Job: close the outer end of a ladder-shaped bay in a moving, welded top frame, by joining one of the bay's rails to the frame's side tube.

Interfaces, along the member's own axis from the rail's face:
- at 0 mm the rail's flat face, square to the axis;
- at 245 mm the side tube's flat face, at 30° to the axis.

Both neighbours are 60 mm deep, and the member must be flush with them above and below. A bearing pad in the bay ends 98 mm from the axis, and its screws need access.

The rail passes on up to 4 kN, up or down, which is a quarter of the 16 kN that two legs can bring to the bay. Drives accelerate the frame, so keep it light. Indoor, painted after welding. Yearly need: 80.

The member is a straight strut between two flat faces, so sawn tube is enough. I choose 30 × 60 × 3 mm in S235: 60 mm deep to lie flush with its neighbours, and 30 wide so that 83 mm stays free to the pad.

One end is cut square for the rail. The other is cut 60° off square, because the side tube's face lies at 30° to the axis. The tube measures 245 mm on its axis, 219 mm on the short face and 271 mm on the long one. The slanted cut also doubles the length of the joint on the side tube to 60 mm, which gives a longer weld.

If the side tube alone held it, 4 kN at 245 mm would give 0.98 kN m. With a section modulus of 7,100 mm³ that is 138 MPa, under the yield of 235.

The model, in FreeCAD:

```python
"""Top diagonal, along X about the middle of its axis: the rail's face is at x = -122.3, and the axis meets the side tube's face at x = 122.3."""

import math
import FreeCAD as App
import Part
from FreeCAD import Vector

TOP_TUBE = (30, 60, 3, 4.5)
w, h, wall, r = TOP_TUBE
TOP_HALF = 480
TOP_IN = TOP_HALF - w
LADDER_HALF = 150


def sin(a):
    return math.sin(math.radians(a))


def cos(a):
    return math.cos(math.radians(a))


def tube_between(line, one, other):
    """The length and mitres of a tube along a line, cut where it meets two others."""
    a, d = line
    (t0, m0), (t1, m1) = sorted(((e - d * cos(b - a)) / sin(b - a), math.degrees(math.atan(cos(b - a) / sin(b - a)))) for b, e in (one, other))
    return t1 - t0, (round(m0, 3), round(m1, 3))


def rounded_bar(w, h, r, length):
    """A bar along X about the origin, with its long edges rounded."""
    bar = Part.makeBox(length, w, h, Vector(-length / 2, -w / 2, -h / 2))
    return bar.makeFillet(r, [e for e in bar.Edges if e.BoundBox.XLength > length / 2])


TOP_TUBE_MID = w / 2
length, mitres = tube_between((60, TOP_HALF - TOP_TUBE_MID), (-30, LADDER_HALF), (90, TOP_IN))

stock = length + 2 * w
piece = rounded_bar(w, h, r, stock).cut(rounded_bar(w - 2 * wall, h - 2 * wall, r - wall, stock))

ends = [Vector(side * length / 2 + y * sin(m) / cos(m), y, -h) for side, m in zip((-1, 1), mitres) for y in (-side * w, side * w)]
between_ends = Part.Face(Part.makePolygon(ends + ends[:1])).extrude(Vector(0, 0, 2 * h))

result = piece.common(between_ends)
Part.show(result)
```
